- What it does: holds the floating bearing at the left end of a flail rotor that turns at 2,790 rpm.
- Datum: outer face of the mounting plate; distances run inward.
- Mounting: plate and head side together 13 thick, with bores of 74.2 and 74.4. The plate has four M8 threads on a radius of 46, for countersunk screws M8 × 20.
- Bearing: self-aligning 2206-2RS, sealed on both sides, 62 outside, 20 wide, pressed on the journal, from 22 to 42. The journal ends at 22.
- The rotor's other bearing locates it. This one must be able to move 3 outward.
- Rotor tube: begins at 44, bore 78.9, turning. The plug welded into it, 78.5 across, has its face at 52.
- Load: 1.6 kN in a turning direction, when a pair of blades is lost.
- Grass, string and wire wrap round anything that turns; dust and water.
- 200 a year.

The housing must let the bearing slide and keep grass out. I turn it from 6061-T6 bar; at 1.6 kN the seat bears only 1,600 / (62 × 20) = 1.3 MPa, so aluminium is not crushed. It can wear, though: that load turns with the rotor, so the outer ring, with its 0.02 mm of play, creeps round the seat by π × 0.02 = 0.063 mm a turn, or 175 mm a minute. The mower must be stopped as soon as a pair of blades is lost, and run again only with a new pair and after the seat has been checked for wear.

The seat is 62.02 mm, two hundredths over the bearing, because the inner ring is already pressed on its journal. It is 28 mm deep from the mouth: 5 mm before the bearing, the bearing's 20, and 3 mm of float. Behind it a recess 50 mm in diameter and 4 mm deep keeps the shaft's end free. The outer end is closed, so no dirt comes in that way.

The 74 mm spigot centres in the plate and reaches 47 mm inward. Its last 3 mm stand inside the turning tube with a gap of 2.45 mm all round, so string cannot wind straight onto the shaft. Dust and water can pass that gap; the bearing's own seals must stop them.

The spigot may not be longer: when the bearing has moved its 3 mm outward, the turning plug stands at 52 − 3 = 49 mm, and would rub on the mouth of a spigot that reached 2 mm further. At 47 mm it clears the plug by 2 mm at full float. The weld in the corner between plug and tube must fit into those 2 mm, so I ask the rotor's designer for a fillet of 4 mm at most: in line with the spigot's outside it stands 4 − 2.45 = 1.55 mm proud of the plug.

The flange is 118 mm across and 11 mm thick, which sinks the countersunk heads.

The part in FreeCAD (millimetres):

```python
"""Left rotor housing. z = 0 is its mouth, 47 inward from the mounting plate's outer face; z points outward."""

import math
import FreeCAD as App
import Part
from FreeCAD import Vector

LEFT, RIGHT = -1, 1
HEAD_IN = 515
HEAD_SIDE_T = 5
HEAD_OUT = HEAD_IN + HEAD_SIDE_T
ROTOR_BEARING_Y = 486
ROTOR_BEARING_W, ROTOR_FLOAT = 20, 3  # self-aligning bearings: the right one locates the rotor, the left one floats in its housing
HOUSING_SPIGOT = 74
HOUSING_BOLT_R = 46
HOUSING_FLANGE = {LEFT: 11, RIGHT: 7.5}  # the right one lies behind the rotor's pulley
DRIVE_PLATE_T = 8
PRESS = 0.02
SLIP = 0.02


def spin_round(profile):
    """Revolves a profile of (radius, z) about z."""
    points = [Vector(r, 0, z) for r, z in profile]
    face = Part.Face(Part.makePolygon(points + points[:1]))
    return face.revolve(Vector(0, 0, 0), Vector(0, 0, 1), 360)


def turned(steps, start=0, chamfer=0.5):
    """Revolves steps, each (diameter, z at its end), with a lead-in at both ends."""
    ends = [start, *(z for _, z in steps)]
    points = [p for (d, z), z0 in zip(steps, ends) for p in ((d / 2, z0), (d / 2, z))]
    (r0, z0), (r1, z1) = points[0], points[-1]
    return spin_round([(r0 - chamfer, z0), (r0, z0 + chamfer), *points[1:-1],
                       (r1, z1 - chamfer), (r1 - chamfer, z1), (0, z1), (0, start)])


CLEARANCE = {3: 3.4, 4: 4.5, 5: 5.5, 6: 6.6, 8: 9, 10: 11, 12: 13.5}
DRIVE_PLATE_OUT = HEAD_OUT + DRIVE_PLATE_T
BEARING_SUNK = 5  # the mouth stays 2 clear of the rotor's plug when the bearing has floated 3 outward
CIRCLIP_GROOVE = 65
CIRCLIP_SLOT = 2.15
HOUSING_Y = ROTOR_BEARING_Y - BEARING_SUNK
fixed = False

flange = HOUSING_FLANGE[RIGHT if fixed else LEFT]
face, end = DRIVE_PLATE_OUT - HOUSING_Y, DRIVE_PLATE_OUT + flange - HOUSING_Y
seat, floor = (62 - PRESS, BEARING_SUNK + ROTOR_BEARING_W) if fixed else (62 + SLIP, BEARING_SUNK + ROTOR_BEARING_W + ROTOR_FLOAT)  # 2206

housing = turned([(HOUSING_SPIGOT, face), (118, end)])
housing = housing.cut(spin_round([(0, 0), (seat / 2 + 0.5, 0), (seat / 2, 0.5), (seat / 2, floor), (25, floor), (25, floor + 4), (0, floor + 4)]))
if fixed:
    housing = housing.cut(Part.makeCylinder(19, end + 2, Vector(0, 0, -1)))
    housing = housing.cut(Part.makeCylinder(CIRCLIP_GROOVE / 2, CIRCLIP_SLOT, Vector(0, 0, BEARING_SUNK - CIRCLIP_SLOT)))

sink_r = 9.1  # a 90 degree countersink is as deep as its radius
for angle in (45, 135, 225, 315):
    x = HOUSING_BOLT_R * math.cos(math.radians(angle))
    y = HOUSING_BOLT_R * math.sin(math.radians(angle))
    housing = housing.cut(Part.makeCylinder(CLEARANCE[8] / 2, flange + 2, Vector(x, y, face - 1)))
    housing = housing.cut(Part.makeCone(0, sink_r, sink_r, Vector(x, y, end - sink_r)))

result = housing.removeSplitter()
Part.show(result)
```
